Between a small motor and a plastic gear wheel in an ankle trainer, this worm gives a 6.25:1 reduction and must let the wheel drive it backward when the power is off. The acetal wheel has 25 teeth of module 0.8 and 8 mm face width, its axis crossing 15.6 mm from the worm's and 17.5 mm from the motor's mounting face. The motor's shaft, 3.175 mm with a flat, ends 17 mm beyond that face, and must carry no thrust; its pilot takes the first 3.5 mm. A 13 mm bore, 26 mm deep from that face, gives room from the motor's side, and a flanged bearing, 4 x 9 x 4 mm, ends flush 35 mm from the face. A tool hole meets the shaft at 6.5 mm. The motor stalls at 0.1 N m, which puts about 60 N along the worm; greased, 3,000 a year.

With 25 teeth, a ratio of 6.25 takes four starts. On a 10 mm pitch diameter they climb at asin(4 x 0.8 / 10) = 18.7°, steep enough for the wheel to drive the worm backward.

I turn it from 42CrMo4 bar, with thread and bearing journal cut in the same clamping so that they run true. The thread is one lead long, 10.6 mm or four tooth pitches, more than the teeth in contact need. Its 11.6 mm tip diameter passes the 13 mm bore, so the worm is wound in from the motor's side.

A plain hub 5 mm long carries a tapped M3 hole in line with the tool hole, for a set screw on the shaft's flat. Beyond the thread, a 5.5 mm neck ends in a shoulder, and a 4 mm journal with a clip groove follows. Shoulder and clip pass thrust both ways to the bearing. The set screw is tightened last, with the armature in the middle of its end play, so the motor's shaft takes no thrust; it turns the worm and holds the hub end against the teeth's side force.

The model, in build123d:

```python
"""Worm."""

from functools import cache
from math import asin, atan2, cos, degrees, pi, radians, tan
from build123d import *

LEAD_IN = 0.3  # chamfer on seats and bores
SCREW_Y = 31
MODULE = 0.8
STARTS = 4
WORM_D = 10
WORM_ANGLE = degrees(asin(STARTS * MODULE / WORM_D))
WORM_PITCH = pi * MODULE / cos(radians(WORM_ANGLE))
WORM_LEAD = STARTS * WORM_PITCH
FLANK = degrees(atan2(tan(radians(20)), cos(radians(WORM_ANGLE))))  # in the worm's axial section, which is the wheel's plane
WORM_HUB_L, WORM_RELIEF_D, WORM_RELIEF_L, WORM_BORE_D, WORM_BORE_L = 5, 7.8, 3.8, 3.2, 14
WORM_NECK_D = 5.5
WORM_BEARING = (4, 5.6, 9, 4)
HOUSING_W = 35
MOTOR_PILOT_L = 3.5
MOTOR_Y = SCREW_Y - HOUSING_W / 2
WORM_Y = MOTOR_Y + MOTOR_PILOT_L + 0.5
WORM_CLIP = (3.2, 7, 0.6)
CLIP_PLAY = 0.1
CLIP_TIP = 1.5
ON_FLOOR = (Align.CENTER, Align.CENTER, Align.MIN)


def turned(profile):
    """A solid of revolution about z from points (diameter, z)."""
    with BuildPart() as part:
        with BuildSketch(Plane.XZ):
            Polygon(*[(d / 2, z) for d, z in profile], align=None)
        revolve(axis=Axis.Z)
    return part.part


def vee(tip_d, mouth_d, pitch_d, width, flank):
    """A thread groove that is `width` wide at the pitch diameter."""
    half = lambda d: width / 2 + (d - pitch_d) / 2 * tan(radians(flank))
    return [(tip_d, -half(tip_d)), (mouth_d, -half(mouth_d)), (mouth_d, half(mouth_d)), (tip_d, half(tip_d))]


def clip_end(d, clip, z):
    """A shaft's end with the groove for an E-clip, from z on."""
    groove_d, _, thick = clip
    far = z + thick + CLIP_PLAY
    return [(d, z), (groove_d, z), (groove_d, far), (d, far), (d, far + CLIP_TIP - 0.5), (d - 1, far + CLIP_TIP)]


WORM_START = WORM_HUB_L + WORM_RELIEF_L
WORM_END = WORM_START + WORM_LEAD
WORM_TIP_D, WORM_ROOT_D = WORM_D + 2 * MODULE, WORM_D - 2.5 * MODULE
WORM_GROOVE = vee(WORM_ROOT_D, WORM_TIP_D + 0.4, WORM_D, WORM_PITCH / 2, FLANK)
WORM_CLIP_Z = MOTOR_Y + HOUSING_W - WORM_Y
WORM_SHOULDER = WORM_CLIP_Z - WORM_BEARING[3]
WORM_JOURNAL = [(WORM_NECK_D, WORM_END), (WORM_NECK_D, WORM_SHOULDER), (WORM_BEARING[0], WORM_SHOULDER), *clip_end(WORM_BEARING[0], WORM_CLIP, WORM_CLIP_Z)]
WORM_TIP = WORM_JOURNAL[-1][1]


def worm_thread():
    """One lead of the right-hand thread from z = 0 up, where a groove lies on +x."""
    with BuildPart() as groove:
        with BuildLine() as way:
            Helix(WORM_LEAD, WORM_LEAD, WORM_ROOT_D / 2)
        with BuildSketch(Plane.XZ):
            Polygon(*[(d / 2, z) for d, z in WORM_GROOVE], align=None)
        sweep(path=way.line, is_frenet=True)
    with BuildPart() as thread:
        Cylinder(WORM_TIP_D / 2, WORM_LEAD, align=ON_FLOOR, rotation=(0, 0, 45))
        for k in range(-STARTS, STARTS + 1):
            with Locations((0, 0, k * WORM_PITCH)):
                add(groove.part, mode=Mode.SUBTRACT)
    return thread.part


@cache
def make_worm():
    """From z = 0, the hub's end, 4 mm beyond the motor's mounting face. Shoulder and clip pass the thrust to the flanged bearing, not to the motor's shaft."""
    with BuildPart() as part:
        add(turned([(0, 0), (WORM_TIP_D, 0), (WORM_TIP_D, WORM_HUB_L), (WORM_RELIEF_D, WORM_HUB_L), (WORM_RELIEF_D, WORM_START), (0, WORM_START)]))
        with Locations((0, 0, WORM_START)):
            add(worm_thread())
        add(turned([(0, WORM_END), *WORM_JOURNAL, (0, WORM_TIP)]))
        with Locations(Rot(180, 0, 0)):
            CounterSinkHole(WORM_BORE_D / 2, WORM_BORE_D / 2 + LEAD_IN, WORM_BORE_L, 90)
        with Locations(Plane.YZ.offset(WORM_TIP_D / 2) * Pos(0, WORM_HUB_L / 2)):  # tapped M3, for the set screw on the shaft's flat
            Hole(3 / 2, WORM_TIP_D / 2)
    return part.part


result = make_worm()
```
